The shin of a toy robot is made in two halves that close round the knee. This is the outer half, the same for both legs, at 400,000 a year.

Datum: the knee axis at the seam. The ankle's centre lies 9.8 mm below.

- Thigh: an eye 9.6 mm across and 4.5 mm wide, with a 4.0 mm bore, centred on the seam. Its 3.8 mm stem swings ±60° and must then be stopped.
- Inner half: carries an O-ring that presses the eye toward this half. Its seat lies 3.15 mm inside the seam. A 1.7 mm screw on the knee axis ends 1.3 mm past the seam. A 3.4 mm dowel, 1.3 long, stands at the ankle.
- Boot: a socket 7.74 mm across with a 6.5 mm mouth. From 5.4 mm at the ankle's centre, the room for a stem widens upward by 15° a side. The boot turns freely and tilts by 15°.
- Loads: 90 N of pull, 0.34 N·m of torque.

One screw has to close the shin without jamming the knee. So this half carries the pivot: a 3.8 mm spigot that runs through the thigh's eye to the inner half's seat, 3.15 mm beyond the seam. The screw draws that half against the pivot's end, and only the O-ring presses on the eye. The pivot also gives the screw about 4.4 mm to bite in.

The eye runs on a flat cheek 2.25 mm from the seam. The ends of the slot for the thigh's stem stop the knee at 60° each way.

Half of the 7.6 mm ankle ball is moulded on, with a hole for the dowel, so that the two halves meet as one sphere. The ankle stem is 5.2 mm thick, about all that the boot's tilt allows. If the halves slide on each other, the torque gives 51 MPa there. ABS should hold that, but with little margin, so it needs a test.

Eight dimples decorate the rim.

CAD program (FreeCAD, mm):

```python
"""Shin outer."""

import math
import FreeCAD as App
import Part
from FreeCAD import Vector

KNEE_Z = 16.8
ANKLE_Z = 7
KNEE_BEND = 60
DRAFT = 1
PLAY = 0.1  # a side, between mouldings
LEAD_IN = 0.3
LEG_RING = (4, 1.2)
KNEE_SQUEEZE = 0.3
LEG_BALL_D = 7.6
STEM_D = 3.8
LEG_SCREW = (1.7, 6)
PILOT = 0.8
GATE_FLAT = 0.3  # sinks a gate's scar below a face that runs
KNEE_EYE_R = 4.8
KNEE_EYE_W = 4.5
KNEE_PIVOT_D = 3.8
KNEE_SCREW_SEAT = 4.7
KNEE_RING_SEAT = KNEE_EYE_W / 2 + LEG_RING[1] - KNEE_SQUEEZE
ANKLE_STEM_D = 5.2
ANKLE_DOWEL_D = 3.4
SHIN = [(6.3, 0), (6.2, 2.6, 1.5), (4.5, 4.5, 0.8), (3.6, 4.6), (3.4, 5.3, 0.3), (2.9, 5.4), (2.7, 6.2, 0.4), (0, 6.2)]  # radius, x, blend
SHIN_DIMPLES, SHIN_DIMPLE_AT, SHIN_DIMPLE_D = 8, (6.1, 4.2), 2.4
XY = App.Placement()
FRONT = App.Placement(Vector(0, 0, 0), App.Rotation(Vector(1, 0, 0), 90))  # x across, y up, normal to the front
OUTER = App.Placement(Vector(0, 0, 0), App.Rotation(Vector(0, 1, 0), Vector(0, 0, 1), Vector(1, 0, 0), "ZXY"))  # x to the rear, y up, normal to the robot's left


def slope(degrees):
    return math.tan(math.radians(degrees))


def shift(x, y, z=0):
    return App.Placement(Vector(x, y, z), App.Rotation())


def beyond(plane, level=0):
    """All that lies behind a plane."""
    return Part.makeBox(120, 120, 60 + level, Vector(-60, -60, -60)).transformed(plane.toMatrix())


def blended(points):
    """A polygon through (radius, height) points; a third number rounds that corner."""
    corners, turns = [Vector(p[0], 0, p[1]) for p in points], []
    for before, corner, after, given in zip(corners[-1:] + corners, corners, corners[1:] + corners[:1], points):
        if len(given) == 2:
            turns.append([corner])
            continue
        a, b, radius = (before - corner).normalize(), (after - corner).normalize(), given[2]
        half = a.getAngle(b) / 2
        middle = corner + (a + b).normalize() * (radius / math.sin(half) - radius)
        turns.append([corner + a * (radius / math.tan(half)), middle, corner + b * (radius / math.tan(half))])
    edges = []
    for turn, following in zip(turns, turns[1:] + turns[:1]):
        if len(turn) == 3:
            edges.append(Part.Arc(*turn).toShape())
        edges.append(Part.LineSegment(turn[-1], following[0]).toShape())
    return Part.Face(Part.Wire(edges))


def turned(plane, profile, at=(0, 0)):
    """A solid of revolution about the plane's normal, through (radius, height) points, blended where they have a third number."""
    solid = blended(profile).revolve(Vector(0, 0, 0), Vector(0, 0, 1), 360)
    return solid.transformed((plane * shift(*at)).toMatrix())


def pin(plane, at, d, start, end, draft=DRAFT):
    """A round boss or core pin along the plane's normal: d across at start, and narrowing toward end by its draft."""
    return turned(plane, [(0, start), (d / 2, start), (d / 2 - abs(end - start) * slope(draft), end), (0, end)], at)


def spigot(plane, at, d, root, tip, draft=DRAFT):
    """A pin with a lead-in at its tip."""
    r, lead = d / 2 - abs(tip - root) * slope(draft), math.copysign(LEAD_IN, tip - root)
    return turned(plane, [(0, root), (d / 2, root), (r, tip - lead), (r - LEAD_IN, tip), (0, tip)], at)


def recess(plane, at, d, mouth, floor, draft=0, lead_in=LEAD_IN):
    """A hole with a lead-in at its mouth."""
    r, lead = d / 2, math.copysign(lead_in, floor - mouth)
    return turned(plane, [(0, mouth - lead), (r + lead_in, mouth - lead), (r + lead_in, mouth), (r, mouth + lead),
                          (r - abs(floor - mouth) * slope(draft), floor), (0, floor)], at)


def ball(d, plane):
    """A sphere with its poles on the plane's normal."""
    return Part.makeSphere(d / 2).transformed(plane.toMatrix())


def swept_stem(plane, d, first, last, start, end, reach=12):
    """The room that a stem of diameter d sweeps about the plane's origin, between two angles from straight down."""
    ways = [Vector(math.sin(a), -math.cos(a), 0) for a in map(math.radians, (first, (first + last) / 2, last))]
    across = [Vector(-w.y, w.x, 0) * (d / 2) for w in ways]
    points = [across[0] * -1, ways[0] * reach - across[0], ways[1] * (reach * 1.5), ways[2] * reach + across[2], across[2]]
    points = [p + Vector(0, 0, start) for p in points]
    face = Part.Face(Part.makePolygon(points + points[:1]))
    return face.extrude(Vector(0, 0, end - start)).transformed(plane.toMatrix())


def knee_slot():
    """Room for the thigh, whose eye is pressed on the outer cheek. The ends of the slot are the knee's stops."""
    cheek = KNEE_EYE_W / 2
    eye = pin(OUTER, (0, 0), 2 * (KNEE_EYE_R + PLAY), -cheek, cheek, 0)
    stem = swept_stem(OUTER, STEM_D + 0.04, 180 - KNEE_BEND, 180 + KNEE_BEND, -cheek, cheek)
    return eye.fuse(stem).removeSplitter()


def shin_half(plane):
    """The knee is its origin. It carries half of the ankle's ball."""
    ankle = ANKLE_Z - KNEE_Z
    half = turned(plane, [(0, -1), (SHIN[0][0], -1), *SHIN])
    half = half.fuse([ball(LEG_BALL_D, plane * shift(0, ankle)), pin(XY, (0, 0), ANKLE_STEM_D, -4, ankle + 1, 0)]).removeSplitter()
    half = half.cut(beyond(plane)).cut(beyond(XY, ankle - LEG_BALL_D / 2 + GATE_FLAT))
    half = half.cut(knee_slot())
    r, x = SHIN_DIMPLE_AT
    for k in range(SHIN_DIMPLES):
        turn = App.Placement(Vector(0, 0, 0), App.Rotation(Vector(0, 0, 1), 360 * (k + 0.5) / SHIN_DIMPLES))
        half = half.cut(ball(SHIN_DIMPLE_D, plane * turn * shift(r, 0, x) * FRONT))
    return half.removeSplitter()


def make_shin_outer():
    cheek = KNEE_EYE_W / 2
    half = shin_half(OUTER)
    half = half.fuse(spigot(OUTER, (0, 0), KNEE_PIVOT_D, cheek + 0.5, -KNEE_RING_SEAT, 0.6)).removeSplitter()  # the pivot, on which the screw seats the other half
    half = half.cut(pin(OUTER, (0, 0), PILOT * LEG_SCREW[0], -KNEE_RING_SEAT, LEG_SCREW[1] - KNEE_SCREW_SEAT + 0.7, 0.5))
    half = half.cut(recess(OUTER, (0, ANKLE_Z - KNEE_Z), ANKLE_DOWEL_D + 2 * PLAY, 0, 1.6))
    return half.removeSplitter()


result = make_shin_outer()
Part.show(result)
```
